An indoor training quadcopter stands on a thin hoop. This part joins one arm's tip to the hoop and has to survive beginners' landings.

Measured from the craft's centre and the floor:
- Upper end: a socket on the arm's right side, 10.65 mm from the arm's midline. Bore 2.2 mm, length 26 mm, sloping down and outward at 37 degrees. Its stop is 187 mm out and 101.6 mm up.
- Lower end: the hoop, a 2 mm rod of 320 mm radius, 3 mm up. An elastic hose grips rod and part side by side, the part inside the hoop. The hose is 16 mm long and centred 5.5 mm to the right of the arm's midline. The part enters it through a 3.5 mm hole in its wall, 9 mm to the right of the midline.
- A rope holds the foot from sliding outward.
- Load in a hard landing: 125 N along the part.
- Four a year. It should spring back rather than stay bent.

With the rope holding its foot, this is a slim column. From the stop to the foot it is 164 mm long, of which 138 mm are free. Spring steel wire of 2 mm, clamped above and pinned below, buckles at about 160 N, against 125 N. Wire of 1.5 mm would buckle at 51 N. Both figures take the load on the wire's axis, but the hose's middle lies 5 mm beside it. So 125 N also bends the wire with about 0.64 N m, which is 820 MPa before it bows. So near to buckling, the bow raises this about 2.6 times, to some 2100 MPa, less what the hoop takes up. Hard stainless wire stays bent from about 1400 MPa. So as drawn the part misses the need to spring back, unless the hoop takes up a third of the bending, which no sum here shows. The wire must become 2.5 mm thick, in a socket of 2.7 mm bore: it then buckles at about 390 N, and the same 0.64 N m loads it with 420 MPa, to which the bow adds next to nothing. A drop test has to confirm that the wire springs back. Hard stainless wire can bow and return, and it doesn't rust.

The wire also fills the 2.2 mm socket with room for glue. At the bottom it turns square to itself, with a 4 mm bend radius, and runs 9 mm straight beside the hoop. The foot's end stays just inside the hose, where it cannot scratch the floor.

Both ends have a 0.3 mm chamfer, to enter socket and hose without catching. One bend in one plane makes the part.

CAD program (CadQuery, mm):

```python
"""Strut. The origin is the wire's upper end, at the socket's stop; x runs down the wire, and y along the foot, toward the arm's midline."""

from math import cos, radians
import cadquery as cq

HOOP_R = 320
ROD_D = 2
FOOT_R = HOOP_R - ROD_D - 0.1
STRUT_SLOPE, STRUT_TOP_R, STRUT_BEND, STRUT_FOOT, STRUT_CHAMFER = 37, 187, 4, 9, 0.3
STRUT_L = (FOOT_R - STRUT_TOP_R) / cos(radians(STRUT_SLOPE))

path = (
    cq.Workplane("XY")
    .lineTo(STRUT_L - STRUT_BEND, 0)
    .tangentArcPoint((STRUT_BEND, STRUT_BEND))
    .lineTo(STRUT_L, STRUT_BEND + STRUT_FOOT)
)
strut = (
    cq.Workplane("YZ")
    .circle(ROD_D / 2)
    .sweep(path)
    .faces("%PLANE")
    .edges()
    .chamfer(STRUT_CHAMFER)
)

result = strut
```
